- Last gear and axle in one, for the driven wheels of a floor robot; 200,000 a year.
- Datum: the gear-side face of the nearer bearing. "Out" is toward the wheel, "in" toward the gears.
- Two 688 bearings, bore 8 mm, lie 0 to 5 and 7 to 12 mm out.
- The wheel has a 5.55 mm square socket from 12.2 to 16.6 mm out. A 2.6 mm thread-forming screw clamps it and enters the axle's end by 9.2 mm.
- Driving pinion, acetal: 13 teeth, module 0.7, shift +0.3, 19.6 mm away, from 1.1 to 6.4 mm in. Ratio 43:13.
- Another gear sweeps across from 6.4 mm in; nothing may reach it.
- Torque: 0.13 N m running, 0.45 N m peak, at 82 rpm.
- The tyre bears 10 N, 11.4 mm out.
- Greased on the gear side.

Gear, axle and wheel drive share one centre line, and moulding them as one piece avoids a joint that could slip. PA6 runs well on the acetal pinion.

The 43 teeth are 4.6 mm wide and end 0.6 mm short of the gear that sweeps past. At peak torque they carry 450 / 15 = 30 N; with a form factor of 0.33 that is 30 / (4.6 × 0.7 × 0.33) = 28 MPa, acceptable for short peaks.

The journal is 8.04 mm, a light press in both bearings, and a 10 mm shoulder rests on the nearer one. Draft would leave one bearing loose, so two side jaws form the journal without any.

A 5.4 mm square drives the wheel; at peak it sees about 450 / (0.208 × 5.4³) = 14 MPa in shear. A 4.4 mm core from the gear's end leaves a 1.9 mm wall under the nearer bearing, which limits sink marks, and meets the screw's pilot hole from the other end, 7.4 mm out. Under the farther bearing only that 2 mm hole cores the journal, and the wall is (8.04 - 2) / 2 = 3 mm. It shrinks more there and may lose its light press, so the jaws must be corrected to the journal's measured size at each bearing.

CAD program (build123d, mm):

```python
"""Wheel gear. Its axis is z; the brief's datum lies at z = 1.4, and out is toward -z."""

from math import acos, cos, degrees, hypot, pi, radians, tan
from build123d import *

DRAFT = 0.7
SIDES = LEFT, RIGHT = 1, -1
STAGE_3 = (0.7, 13, 43)
SHIFT = 0.3
BEARING = (8, 16, 5)                        # 688
WHEEL_BEARINGS = (-10.6, -3.6)
SQUARE = 5.4
JOURNAL_R = 4.02


def outline(points):
    """A polygon; a third number rounds that corner."""
    with BuildSketch() as sketch:
        with BuildLine():
            Polyline([p[:2] for p in points], close=True)
        make_face()
        for radius in sorted({p[2] for p in points if len(p) > 2}):
            spots = [p for p in points if p[2:] == (radius,)]
            fillet([v for v in sketch.vertices() if any(hypot(v.X - p[0], v.Y - p[1]) < 1e-5 for p in spots)], radius)
    return sketch.sketch


def disc(radius, *places):
    with BuildSketch() as sketch:
        with Locations(*(places or [(0, 0)])):
            Circle(radius)
    return sketch.sketch


def slab(x0, x1, y0, y1, radius=0):
    return outline([(x, y, radius)[:3 if radius else 2] for x, y in ((x0, y0), (x1, y0), (x1, y1), (x0, y1))])


def oblong(width, depth, radius=0, at=(0, 0)):
    return slab(at[0] - width / 2, at[0] + width / 2, at[1] - depth / 2, at[1] + depth / 2, radius)


def teeth(module, count, shift, first=0):
    """Involute spur teeth of 20 degrees, with backlash; first is the angle of one tooth."""
    pitch, pressure = module * count / 2, radians(20)
    base, tip, root = pitch * cos(pressure), pitch + module * (1 + shift), pitch - module * (1.25 - shift)
    involute = lambda r: tan(acos(base / r)) - acos(base / r)
    half = lambda r: (pi / 2 + 2 * shift * tan(pressure) - 0.1) / count + involute(pitch) - involute(max(r, base))
    start, edges = base if base > root + 0.15 else root, []
    for k in range(count):
        at = lambda r, way, step=0: Vector(r, 0).rotate(Axis.Z, first + 360 * (k + step) / count + way * degrees(half(r)))
        edges += [Edge.make_three_point_arc(at(start, way), at((start + tip) / 2, way), at(tip, way)) for way in SIDES]
        edges += [Edge.make_line(at(root, way), at(start, way)) for way in SIDES if start > root]
        edges += [Edge.make_line(at(tip, -1), at(tip, 1)), Edge.make_line(at(root, 1), at(root, -1, 1))]
    return Face(Wire(edges))


def prism(sketch, start, end, draft=DRAFT, on=Plane.XY):
    """The sketch lies at start, and narrows by the draft toward end."""
    with BuildPart() as body:
        extrude(sketch, abs(end - start), dir=(0, 0, 1))
        if draft:
            walls = [f for f in body.faces() if abs(f.normal_at().Z) < 0.5]
            add([s.draft([f for f in s.faces() if f in walls], Plane.XY, draft) for s in body.solids()], mode=Mode.REPLACE)
    return (body.part if end > start else body.part.mirror(Plane.XY)).moved(Location(on.offset(start)))


def turned(profile, on=Plane.XY):
    """A profile of (radius, height), revolved."""
    with BuildPart() as body:
        revolve(Plane.XZ * outline(profile), Axis.Z)
    return body.part.moved(Location(on))


def pad(sketch, start, end, draft=DRAFT, on=Plane.XY):
    add(prism(sketch, start, end, draft, on))


def pocket(sketch, start, end, draft=DRAFT, on=Plane.XY):
    add(prism(sketch, start, end, draft, on), mode=Mode.SUBTRACT)


def remove(*shapes):
    add(list(shapes), mode=Mode.SUBTRACT)


def pilot(screw, places, start, end, on=Plane.XY):
    """Cored holes for thread-forming screws."""
    return prism(disc(round(0.4 * screw, 2), *places), start, end, 0.55, on)


def wheel_teeth(module, count):
    return teeth(module, count, -SHIFT, 180 / count)


def web(inner, outer, start, end):
    pocket(disc(outer) - disc(inner), start, end, 0)


shoulder, end = WHEEL_BEARINGS[1] + BEARING[2], WHEEL_BEARINGS[0] + 0.2
with BuildPart() as part:
    pad(wheel_teeth(*STAGE_3[::2]), 2.6, 7.2, 0)
    web(4.6, 11.6, 7.2, 4.8)
    add(turned([(0, 3), (5.05, 3), (5, shoulder), (JOURNAL_R, shoulder), (JOURNAL_R, end + 0.4), (JOURNAL_R - 0.3, end), (0, end)]))
    pad(oblong(SQUARE, SQUARE, 0.5), end, -15.2)
    remove(prism(disc(2.2), 7.2, -6), pilot(2.6, [(0, 0)], -15.2, -5.9))

result = part.part
```
